A cross wall in a pallet jack's leg, which also limits how far the driven wheel's swing arm can rise. Heights are from the floor, widths from the leg's middle, outward positive.

- It joins two rails whose inner faces are at -77 and 77.
- The lowered fork rests at height 93.
- The arm ends in a tongue 12 mm thick, centred at 2, with its top edge at height 57 when level. The arm's pivot is 390 mm away at height 60. Stop it at 2.5° up, against 3.9 kN.
- For service, the tongue must be able to swing down and out. A separate screwed plate blocks that way in use; it needs two M8 threads at height 34, 46 mm apart.
- A moving tie bar needs -74 to -66, from height 18 to 43. A 4 mm cable passes at -71, height 52.
- Ramp crests reach height 14.
- 400 a year.

Stop, fork rest and cross wall all lie in one plane, so one 8 mm plate of S355 does all three. It is laser-cut and tapped.

A gate 16 mm wide runs up from the lower edge and leaves the 12 mm tongue 2 mm a side. Its top, at height 74.2, is where the tongue's upper edge arrives at 2.5°. Because the gate is open below, the arm can swing right out once the screwed plate is off. The M8 threads lie on either side of it.

The 18.8 mm of plate above the gate takes the blow. Because the gate is open below, this strip carries the bending of the whole 154 mm span between the rails: 3.9 kN x 154 mm / 4 = 150 Nm, which is about 320 MPa with the ends taken as hinged. S355 yields at 355 MPa, so the strip holds, but with only a tenth in hand; whatever the rails hold at its ends adds to that. The gate must not be cut any higher.

The inner lower corner is cut away to -63.2 and up to height 60, which passes both the tie bar and the cable. The lower edge stands at 20, clear of the crest. The top edge, at 93, spans the full width between the rails as the fork's rest.

The model, in CadQuery:

```python
"""Stop bulkhead. The top of its gate is the swing arm's bump stop. The tie bar and the tip's lead pass in its notch."""

from math import cos, radians, tan
import cadquery as cq

FORK_TOP = 98
SHELL_T = 5
SHELL_UNDER = FORK_TOP - SHELL_T
RAIL_U = 77
BELLY = 20
CLIP_Z = 52
TIE_T = 8
TIE_U = -70.2
ARM_Y = -480
ARM_Z = 60
ARM_LEN = 330
BUMP = 2.5
WHEEL_Y = ARM_Y - ARM_LEN
BRACKET_U = 2
TONGUE_TOP = 57
GATE_Y = WHEEL_Y - 60
GATE_T = 8
GATE_W = 16
BUMP_Z = ARM_Z + (TONGUE_TOP - ARM_Z) / cos(radians(BUMP)) + (ARM_Y - GATE_Y + GATE_T / 2) * tan(radians(BUMP))
DROOP_SCREWS = [(e * 23, 34) for e in (-1, 1)]


def corners(x0, x1, z):
    """Selects the edges whose centres lie at height z, from x0 to x1."""
    return cq.selectors.BoxSelector((x0 - 0.5, -0.5, z - 0.5), (x1 + 0.5, 0.5, z + 0.5))


TIE_NOTCH = TIE_U + TIE_T / 2 + 3

near, far, notch = BRACKET_U - GATE_W / 2, BRACKET_U + GATE_W / 2, CLIP_Z + 8

result = (
    cq.Workplane("XZ")
    .polyline([(TIE_NOTCH, BELLY), (near, BELLY), (near, BUMP_Z), (far, BUMP_Z), (far, BELLY), (RAIL_U, BELLY),
               (RAIL_U, SHELL_UNDER), (-RAIL_U, SHELL_UNDER), (-RAIL_U, notch), (TIE_NOTCH, notch)])
    .close()
    .pushPoints([(BRACKET_U + x, z) for x, z in DROOP_SCREWS])
    .circle(8 / 2)
    .extrude(GATE_T / 2, both=True)
    .edges("|Y").edges(corners(near, far, BELLY)).fillet(3)
    .edges("|Y").edges(corners(near, far, BUMP_Z)).fillet(1.5)
    .edges("|Y").edges(corners(TIE_NOTCH, TIE_NOTCH, notch)).fillet(4)
)
```
